Design the axle of an output planet in a servo reducer; each unit has three, so 6,000 a year. Distances run rearward from the carrier's front face. The carrier has an 8 mm reamed hole through its first 20 mm, then an open pocket to 34.2 mm. Behind that lies a 4 mm plate with a 9 mm reamed hole.

In the pocket a 9 x 12 x 13 needle cage runs directly on the axle, between two thrust washers of 9.1 mm bore. Radial needle play should be 0.004 mm, as it adds to backlash. The planet pushes sideways with up to 1,056 N, in both directions, spread along the pocket. The axle goes in from the rear. A driven part is bolted flat against the front face, so nothing may stand out there. The inside is greased.

Needles roll on the surface, so the pin is 100Cr6, turned from bright bar, hardened through to 60 HRC and ground.

The front seat is 8.02 mm, a press of 0.02 mm in the carrier. The journal steps up to 8.996 mm, and that shoulder stops the pin at 20 mm when it is pressed in from the rear. The front end stays 0.1 mm below the face.

Held at both ends, the journal sees 1,056 x 14.2 / 8 = 1.9 N m, or 26 MPa. Held only in front, it would put 7.5 N m into the 8 mm seat, about 150 MPa, and would tilt the planet. So the pin runs on through the plate.

There it drops to 8.95 mm. A second press fit would fight the first over hole position, so 0.05 mm of play is left for retaining compound.

The part in build123d (millimetres):

```python
"""Output pin. Pressed in from the rear as far as its shoulder; its rear end has play in the plate, which retaining compound fills. The carrier's front face is z = 0, and rearward is -z."""

from build123d import *

LEAD_IN = 0.3
EDGE = 0.5
RUN = 0.004  # off a ground journal under graded needles
PRESS = 0.02  # on a pressed pin
GLUE = 0.05
OUTPUT_PIN_D, OUTPUT_PIN_SUNK = 8, 0.1
CARRIER_T = 20
WASHER_T, END_PLAY = 0.5, 0.1
OUTPUT_CAGE = (9, 12, 13)
PLATE_T = 4
POST_H = OUTPUT_CAGE[2] + 2 * (WASHER_T + END_PLAY)
CARRIER_L = CARRIER_T + POST_H
OUTPUT_PIN_L = CARRIER_L + PLATE_T
OUTPUT_PIN_OUT = [(OUTPUT_PIN_D + PRESS, -OUTPUT_PIN_SUNK, LEAD_IN), (OUTPUT_PIN_D + PRESS, -CARRIER_T), (OUTPUT_CAGE[0] - RUN, -CARRIER_T), (OUTPUT_CAGE[0] - RUN, -CARRIER_L),
                  (OUTPUT_CAGE[0] - GLUE, -CARRIER_L - EDGE), (OUTPUT_CAGE[0] - GLUE, -OUTPUT_PIN_L, EDGE)]


def chamfered(outside, inside=None):
    """Both contours as (diameter, z), front to rear, with their chamfers cut."""
    inside = inside or [(0, outside[0][1]), (0, outside[-1][1])]
    loop, corners = outside + inside[::-1], []
    for k, (d, z, *size) in enumerate(loop):
        here = Vector(d / 2, z)
        ways = [(Vector(p[0] / 2, p[1]) - here).normalized() for p in (loop[k - 1], loop[(k + 1) % len(loop)])] if size else []
        corners.append([(d + 2 * way.X * size[0], z + way.Y * size[0]) for way in ways] or [(d, z)])
    return sum(corners[:len(outside)], []), sum(corners[len(outside):], [])[::-1]


def half_section(outside, inside=None):
    """The sketch that a turned piece is revolved from."""
    outer, inner = chamfered(outside, inside)
    with BuildSketch(Plane.XZ) as sketch:
        with BuildLine():
            Polyline([(d / 2, z) for d, z in outer + inner[::-1]], close=True)
        make_face()
    return sketch.sketch


with BuildPart() as pin:
    revolve(half_section(OUTPUT_PIN_OUT), Axis.Z)

result = pin.part
```
